Cables rise through the hollow motor in a robot's base. The motor's shaft spins round them at up to 4,050 rpm and must never touch them. Heights are from the upper face of the column's floor, mm.

- Column floor: bore Ø22, 9 thick, widened from below to Ø26 for 2.5.
- The gear's output face closes on the floor's underside, at −9, and turns with it.
- Bore of gear and shaft: Ø24.
- At −155 the motor's rear end has a fixed bush of Ø21.8, in which the lower end may turn by 340°.
- Two bundles, 8.6 and 7.3 across, pass through and twist.
- The cables must not meet an edge at either end.
- 1,500 a year.

The room is a ring between the bundles, 15.9 mm side by side, and the spinning bore of 24. A tube of Ø21.6 with a 19 mm bore leaves 1.2 mm to the shaft all round and 3 mm for the bundles to move. The wall is then only 1.3 mm, so the tube has to be held at both ends.

At the top, 6.5 mm of its length is Ø22.08 and presses into the floor. Below that a collar of Ø25.6, 2.4 thick, is shut in between floor and gear with 0.1 of play, so the tube can go neither up nor down. The lower end turns in the bush with 0.2 of play and stands 11 mm out of it.

Acetal, turned from tube, slides well on both wires and bush. Both mouths are rounded inside to a radius of 1 mm. Chamfers of 0.6 on 2 at the top and 0.5 on 1 at the bottom would each end in a corner: a bundle that leans by more than 17° or 27° rubs on it as it twists. The round runs out flush into the end face and leaves no such corner. It takes 1 mm of the 1.3 mm wall, so the lower end is chamfered outside by only 0.2, which leaves a flat of 0.1.

CAD program (FreeCAD, mm):

```python
"""Guide tube 32."""

import FreeCAD as App
import Part
from FreeCAD import Vector

Z = Vector(0, 0, 1)
ORIGIN = Vector(0, 0, 0)
WEB = 9  # under the output screws
TUBE = (22, 19, 26, 166)  # guide tube: the floor's bore, the tube's own bore, the floor's widening for the collar, reach below the floor's upper face
TUBE_COLLAR = 2.5  # depth of that widening, in which the gear's output face shuts the collar; the far end runs in the bush at the motor's rear, and stands out of it
TUBE_MOUTH = 1  # radius inside both mouths, over which the cables lean


def turned(profile):
    """A revolve of (diameter, place along the axis) points."""
    points = [Vector(d / 2, 0, along) for d, along in profile]
    half = Part.Face(Part.makePolygon(points + points[:1]))
    return half.revolve(ORIGIN, Z, 360)


def hollow_turned(outside, inside):
    return turned([*outside, *inside[::-1]])


def guide_tube_profile():
    outside, bore, collar, length = TUBE
    under, over = 0.1 - WEB, TUBE_COLLAR - WEB
    return ([(outside - 0.8, -length), (outside - 0.4, 1 - length), (outside - 0.4, under), (collar - 0.4, under), (collar - 0.4, over), (outside + 0.08, over), (outside + 0.08, 0), (outside - 0.4, 1)],
            [(bore, -length), (bore, 1)])


def make_guide_tube():
    tube = hollow_turned(*guide_tube_profile())
    mouths = [e for e in tube.Edges if isinstance(e.Curve, Part.Circle) and abs(e.Curve.Radius - TUBE[1] / 2) < 0.01]
    return tube.makeFillet(TUBE_MOUTH, mouths)


result = make_guide_tube()
Part.show(result)
```
